- Piston rod of the cylinder that moves a rock breaker's dipper.
- Pin to pin the cylinder is 2310 closed and 3885 fully out. Its barrel is bored 150.
- Closed, the rod's inner end lies 240 from the base pin. A piston fits over that end and is held by an M36 × 90 screw, of which 53 reaches into the rod.
- The outer end is friction welded to a cast eye, 125 short of the eye's pin.
- It pushes with 424 kN at 240 bar. At the same pressure it must be able to pull 168 kN, and a shock may bring the rod's side to 280 bar.
- Rod seals have free lips 2 smaller than the rod, and go on over the inner end.
- Dust, grit and water; 60 a year.

Two demands squeeze the diameter. Pushing fully out, the rod must not buckle; pulling, it must leave enough ring area in the 150 bore.

| Rod | Buckles at, alone over 3885 | Pulls at 240 bar |
|---|---|---|
| 100 | 674 kN, 1.6 × thrust | 236 kN |
| **110** | 987 kN, 2.3 × thrust | 196 kN |
| 120 | 1398 kN, 3.3 × thrust | 153 kN, too little |

I want at least 2 on this cautious sum, so it is 110.

Buckling depends on stiffness, and the thrust alone gives only 45 MPa. Plain C45 does. It is cut from bar, induction hardened, ground and chromed against grit and rust; the end to be welded stays soft.

The length is 2310 − 240 − 125 = 1945, as welded. Friction welding burns some length off, so the bar is cut longer by what a trial weld loses. The inner end is tapped M36, 60 deep. A chamfer narrows its face to 106, inside the seals' free 108, so they find their way on. At 45° and with a sharp corner at 110 it could nick their lips; they want 15 to 30° and a rounded edge. So it is at 30° from the axis and 3.5 long, with a polished radius of 1 at its corner. It ends 3.8 from the face. A longer chamfer would run under the piston's O-ring, whose groove lies 4 to 10 from this end.

The model, in FreeCAD:

```python
"""Crowd rod, of the cylinder that moves the dipper. Z runs from its tapped inner end to the welded end, and DOWN points that way, into the rod. The weld takes up the chamfer on the welded end."""

import math

import FreeCAD as App
import Part
from FreeCAD import Vector

ROD_D = 110
CLOSED = 2310
CUSHION = 0  # what it adds to the piston
CAP_EYE_L = 120
ROD_EYE_L = 125
ROD_LEAD = 4  # the chamfer on the welded end; at 45 degrees
ROD_NOSE = (3.5, 30, 1)  # leads the inner end into the seals: length, degrees from the axis, and the polished radius at its corner
CAP_T = 15
CAP_SPIGOT = 30
BARREL_FROM = CAP_EYE_L + CAP_T
PISTON_L = 90
PISTON_SEAT = 15
PISTON_BOLT = (36, 90)
POINT = math.tan(math.radians(31))  # the depth of a drill's point for each mm of its radius


def tapped(at, along, thread, depth):
    """The cutter for a tapped hole with its drill point; a thread is plain, at its major diameter."""
    d, pitch = thread
    r = (d - pitch) / 2
    drilled = depth + 3 * pitch
    thread_bore = Part.makeCylinder(d / 2, depth, at, along)
    drill = Part.makeCylinder(r, drilled, at, along)
    point = Part.makeCone(r, 0, r * POINT, at + along * drilled, along)
    return thread_bore.multiFuse([drill, point]).removeSplitter()


DOWN = Vector(0, 0, 1)
PISTON_HOME = BARREL_FROM + CAP_SPIGOT

rod_length = CLOSED - ROD_EYE_L - (PISTON_HOME + CUSHION + PISTON_L - PISTON_SEAT)

# The rod, with its nose and the chamfer on the welded end
length, angle, nose_r = ROD_NOSE
r = ROD_D / 2
nose = Part.makeCone(r - length * math.tan(math.radians(angle)), r, length)
body = Part.makeCylinder(r, rod_length - ROD_LEAD - length, DOWN * length)
lead = Part.makeCone(r, r - ROD_LEAD, ROD_LEAD, DOWN * (rod_length - ROD_LEAD))
rod = nose.multiFuse([body, lead]).removeSplitter()

# The polished radius where the nose meets the rod
corner = [e for e in rod.Edges
          if isinstance(e.Curve, Part.Circle) and abs(e.Curve.Center.z - length) < 0.01]
rod = rod.makeFillet(nose_r, corner)

result = rod.cut(tapped(Vector(0, 0, 0), DOWN, (PISTON_BOLT[0], 4), 60))
Part.show(result)
```
